A model glider needs a lift-off cover over its battery bay, 500 a year, made without steel moulds. The opening is 115 mm long and about 50 mm wide at its rear, and its rim climbs 2.3° toward the nose. The cover continues the body's outer surface, which stands about 12 mm above the rim at the rear and meets it at the front. A 2 mm plate across the rear and a 2 mm rib along the centreline will be bonded inside it. Cooling air for a motor and controller enters the body through 113 mm² of holes and must leave here, where the airflow sucks. At 25 m/s that suction lifts the cover with about 2 N. It sits in full sun, and in a parked car it may reach 60 °C.

The load is only 2 N, so stiffness in the hand and a clean fit matter more than strength. I vacuum-form it in ASA, which keeps its shape in the sun, with a 1 mm wall. Every section narrows upward from the rim, so the shell lifts straight off its mould.

The rim is trimmed flat, 0.15 mm clear of the body, and the thin front tip is cut blunt at 114.5 mm, where the roof runs down into the rim.

Two routed slots let the air out. Each is 5 mm wide and 27 mm long, 9 mm either side of the centreline, which leaves the middle whole for the rib. Together they open 259 mm², more than twice the inlet, so the outlet doesn't throttle the flow.

The part in FreeCAD (millimetres):

```python
"""Canopy."""

import math
import FreeCAD as App
import Part
from FreeCAD import Vector

POD = [  # y, belly, height of the widest line, top, half widths there, at the waist and at the shoulder
    (0, -8.8, 0, 8.8, 8.8, 8.15, 6.3), (15, -10.3, 0, 14, 9.9, 9.1, 6.6), (35, -12.5, 0, 25.5, 11.7, 9.7, 8.2),
    (60, -15, 0.5, 33, 14.4, 11.6, 14.5), (90, -18.2, 1, 35, 18, 15.2, 20.6), (130, -22, 2, 35, 22.9, 20.4, 26.2),
    (170, -24.5, 3.5, 35, 26.6, 25.2, 29.2), (205, -25.7, 4.5, 36, 28.4, 28, 27.3), (235, -26, 5, 39, 29, 27.3, 22.5),
    (270, -25, 5, 39.5, 28.2, 26, 20.3), (307, -22.3, 4.5, 36, 25.8, 23.8, 18.4), (338, -18, 4.5, 29.5, 22.2, 20.5, 15.9),
    (359, -13.3, 4.5, 22.5, 17.8, 16.5, 12.7), (370, -11.5, 4.5, 20.5, 16, 14.8, 11.4)]
POD_LENGTH, POD_WALL, POD_DRAFT = POD[-1][0], 1, 2
CANOPY_Y, CANOPY_Z, CANOPY_RISE, CANOPY_GAP = 216.5, 25.6, 2.3, 0.15
CANOPY_LONG = 114.5  # its tip is cut blunt
OUTLET_X, OUTLET_Y, OUTLET_WIDE = 9, (20, 42), 5  # the cooling air leaves in the suction over the canopy's crown


def tan(angle):
    return math.tan(math.radians(angle))


def pod_row(y):
    """The sizes at any station, on smooth curves through the rows."""
    k = min(max(sum(row[0] <= y for row in POD) - 1, 0), len(POD) - 2)

    def slope(i, column):
        rates = [((b[column] - a[column]) / (b[0] - a[0]), b[0] - a[0]) for a, b in zip(POD[max(i - 1, 0):i + 1], POD[max(i - 1, 0) + 1:i + 2])]
        return sum(rate / step for rate, step in rates) / sum(1 / step for _, step in rates)

    a, b = POD[k], POD[k + 1]
    h = b[0] - a[0]
    t = (y - a[0]) / h
    return [(1 + 2 * t) * (1 - t) ** 2 * a[c] + t * (1 - t) ** 2 * h * slope(k, c) + t * t * (3 - 2 * t) * b[c] + t * t * (t - 1) * h * slope(k + 1, c) for c in range(1, 7)]


POD_MARKS = [0, 30, 60, 90, 112.3, 134.4, 156.4, 180]  # of the points round a half section, as angles from the belly


def pod_spline(points):
    """The cubic spline through the points at POD_MARKS, with the draft at both ends."""
    lean = tan(POD_DRAFT)
    last = len(points) - 1
    steps = [b - a for a, b in zip(POD_MARKS, POD_MARKS[1:])]
    ways = [Vector(0, 0, 0) for _ in points]
    ways[0] = Vector(1, 0, lean) * ((points[1] - points[0]).Length / steps[0])
    ways[last] = Vector(-1, 0, -lean) * ((points[last] - points[last - 1]).Length / steps[-1])
    for _ in range(60):  # settles the inner slopes where the curvature is continuous
        for k in range(1, last):
            a, b = steps[k - 1], steps[k]
            pull = (points[k] - points[k - 1]) * (3 * b / a) + (points[k + 1] - points[k]) * (3 * a / b)
            ways[k] = (pull - ways[k - 1] * b - ways[k + 1] * a) * (1 / (2 * (a + b)))

    poles = [points[0]]
    for k, step in enumerate(steps):
        poles += [points[k] + ways[k] * (step / 3), points[k + 1] - ways[k + 1] * (step / 3)]
    poles.append(points[last])
    curve = Part.BSplineCurve()
    curve.buildFromPolesMultsKnots(poles, [4] + [2] * (last - 1) + [4], [float(mark) for mark in POD_MARKS], False, 3)
    return curve


def pod_points(y):
    belly, mid, top, wide, waist, shoulder = pod_row(y)
    low, high = mid - belly, top - mid
    section = [(0, belly), (wide * 0.5, mid - low * 0.866), (wide * 0.866, mid - low * 0.5), (wide, mid), (waist, mid + high * 0.38), (shoulder, mid + high * 0.7), (shoulder * 0.57, mid + high * 0.916), (0, top)]
    return [Vector(x, y, z) for x, z in section]


def pod_curve(y, depth=0):
    """The right half of the section at y, from belly to top, so deep under the outer face."""
    points = pod_points(y)
    outer = pod_spline(points)
    if not depth:
        return outer
    inner = []
    for k, (point, ahead) in enumerate(zip(points, pod_points(y + 0.1))):
        way = outer.tangent(POD_MARKS[k])[0] if 0 < k < len(points) - 1 else Vector(1 if k == 0 else -1, 0, 0)
        out = Vector(way.z, 0, -way.x)
        inner.append(point - out * (depth * math.hypot(1, (ahead - point).dot(out) / 0.1)))
    return pod_spline(inner)


def pod_stations(start, end):
    count = round((end - start) / 11)
    return [start + (end - start) * k / count for k in range(count + 1)]


CANOPY = App.Placement(Vector(0, CANOPY_Y, CANOPY_Z + CANOPY_GAP), App.Rotation(Vector(1, 0, 0), CANOPY_RISE))


def lofted_skin(arch, stations, outer, inner):
    """A skin between two depths, lofted through its arches."""
    wires = []
    for y in stations:
        a, b = arch(y, outer), arch(y, inner)
        wires.append(Part.Wire([
            a.toShape(),
            Part.LineSegment(a.EndPoint, b.EndPoint).toShape(),
            b.toShape(),
            Part.LineSegment(b.StartPoint, a.StartPoint).toShape()]))
    return Part.makeLoft(wires, True, False, False, 8)


def canopy_arch(y, depth):
    """The section's upper part, from left to right."""
    half = pod_curve(y, depth).discretize(Number=17)[8:]
    points = [Vector(-p.x, y, p.z) for p in half[:-1]] + half[::-1]
    curve = Part.BSplineCurve()
    curve.interpolate(Points=points, Parameters=[float(k) for k in range(len(points))])
    return curve


def make_outlet(x):
    low, high = OUTLET_Y
    r = OUTLET_WIDE / 2
    outline = [
        Part.LineSegment(Vector(x + r, low, 0), Vector(x + r, high, 0)),
        Part.Arc(Vector(x + r, high, 0), Vector(x, high + r, 0), Vector(x - r, high, 0)),
        Part.LineSegment(Vector(x - r, high, 0), Vector(x - r, low, 0)),
        Part.Arc(Vector(x - r, low, 0), Vector(x, low - r, 0), Vector(x + r, low, 0))]
    return Part.Face(Part.Wire([line.toShape() for line in outline])).extrude(Vector(0, 0, 40))


def make_canopy():
    skin = lofted_skin(canopy_arch, pod_stations(CANOPY_Y - 10, POD_LENGTH - 10), 0, POD_WALL)
    canopy = skin.transformed(CANOPY.inverse().toMatrix())
    canopy = canopy.common(Part.makeBox(80, CANOPY_LONG, 40, Vector(-40, 0, 0)))
    for way in (1, -1):
        canopy = canopy.cut(make_outlet(way * OUTLET_X))
    return canopy


result = make_canopy()
Part.show(result)
```
